In a robotic mower a hand-turned plastic cam raises and lowers the cutter. This part steadies the cam's shaft, and holds cam and cutter up while the dial above is taken off. Sizes in mm; datum: the shaft's axis and the tops of two posts.

- Posts at x ±50, 6 across, for 2.9 screws from above.
- The shaft is 16.2 across and turns by hand. A shoulder on it, 18.2 across, ends 0.3 below the post tops.
- A locking washer on the shaft, 28 across and 0.4 thick, sits 0.3 above this part, and rests on it when the dial is off.
- A fixed boss begins at z +4. The cutter's cup, 76 across, rises to z −1.
- A fixed tube, 9 across, at x 16.6, y −16.6 reaches from above down to z −4.
- Loads: 14 N downward on the washer with the dial off; about 40 N sideways from the cam in use.
- Dry, sealed room; 20,000 a year.

Between the cup below and the boss above there is room for little more than a flat plate, so this is one: 2 mm galvanised steel, blanked and pierced in a single stroke.

A 16.6 mm bore leaves 0.2 mm round the shaft. That steadies it without binding, and the washer can't pass.

The load hangs in the middle of a 100 mm span, so the bending moment is greatest at the bore and falls to nothing at the screws. The plate follows it: about 25 mm wide at the shaft and 10 mm at the ends. The taper also leaves 1.9 mm to the tube, which a straight strip 25 mm wide would hit. Beside the bore 4 mm of steel remain on each side. 14 N × 100 / 4 = 350 N·mm on those two strips gives 66 MPa, under half the yield strength. The sag is about 0.1 mm, so the plate stays clear of the cup.

Two 3.3 mm holes take the screws. In plastic the same thin strips would sag and creep.

The part in build123d (millimetres):

```python
"""Cam bridge. It centres the cam's shaft under the dial. A push-on washer over it holds up cam and cutter while the dial is off."""

from math import atan2, cos, radians, tan
from build123d import *

SIDES = (1, -1)
CUT = Mode.SUBTRACT
SMALL = (2.9, 2.3, 3.3, 6)
CAM_SHAFT_D = 16
BRIDGE = [(-56, -5, 4), (0, -12.5, 20), (56, -5, 4), (56, 5, 4), (0, 12.5, 20), (-56, 5, 4)]
BRIDGE_T = 2
BRIDGE_R = 50
BRIDGE_BORE = CAM_SHAFT_D + 0.6


def rod(d, z0, z1, x=0, y=0, draft=0.0):
    """A round post from z0, where it is d across, to z1; it narrows by the draft."""
    far = d / 2 - abs(z1 - z0) * tan(radians(draft))
    seat = Plane((x, y, z0), (1, 0, 0), (0, 0, 1 if z1 > z0 else -1))
    return Solid.make_cone(d / 2, far, abs(z1 - z0), seat) if draft else Solid.make_cylinder(d / 2, abs(z1 - z0), seat)


def outline(corners, grow=0.0, z=0.0):
    """A closed wire round (x, y, radius) corners, counter-clockwise, grown outward."""
    points, arcs = [Vector(c[0], c[1], z) for c in corners], []
    for k, here in enumerate(points):
        a, b = (here - points[k - 1]).normalized(), (points[(k + 1) % len(points)] - here).normalized()
        turn = atan2(a.cross(b).Z, a.dot(b))
        out = Vector(a.Y + b.Y, -a.X - b.X).normalized()
        tip = here + out * (grow / cos(turn / 2))
        r = corners[k][2] if len(corners[k]) > 2 else 0
        r = r and max(r + (grow if turn > 0 else -grow), 0.3)
        leg = r * tan(abs(turn) / 2)
        arcs.append((tip - a * leg, tip + (b - a).normalized() * (r / cos(turn / 2) - r), tip + b * leg))
    edges = []
    for k, (start, middle, end) in enumerate(arcs):
        if (end - start).length > 1e-6:
            edges.append(Edge.make_three_point_arc(start, middle, end))
        edges.append(Edge.make_line(end, arcs[(k + 1) % len(arcs)][0]))
    return Wire(edges)


def block(corners, z0, z1, draft=0.0, grow=0.0):
    """A prism on the corners from z0 to z1; it narrows by the draft."""
    if not draft:
        return Solid.extrude(Face(outline(corners, grow, z0)), (0, 0, z1 - z0))
    return Solid.make_loft([outline(corners, grow, z0), outline(corners, grow - abs(z1 - z0) * tan(radians(draft)), z1)], ruled=True)


def clearance(x, y, z0, z1, screw):
    return rod(screw[2], z0, z1, x, y)


with BuildPart() as bridge:
    add(block(BRIDGE, 0, BRIDGE_T))
    add([rod(BRIDGE_BORE, 0, BRIDGE_T), *[clearance(s * BRIDGE_R, 0, 0, BRIDGE_T, SMALL) for s in SIDES]], mode=CUT)

result = bridge.part
```
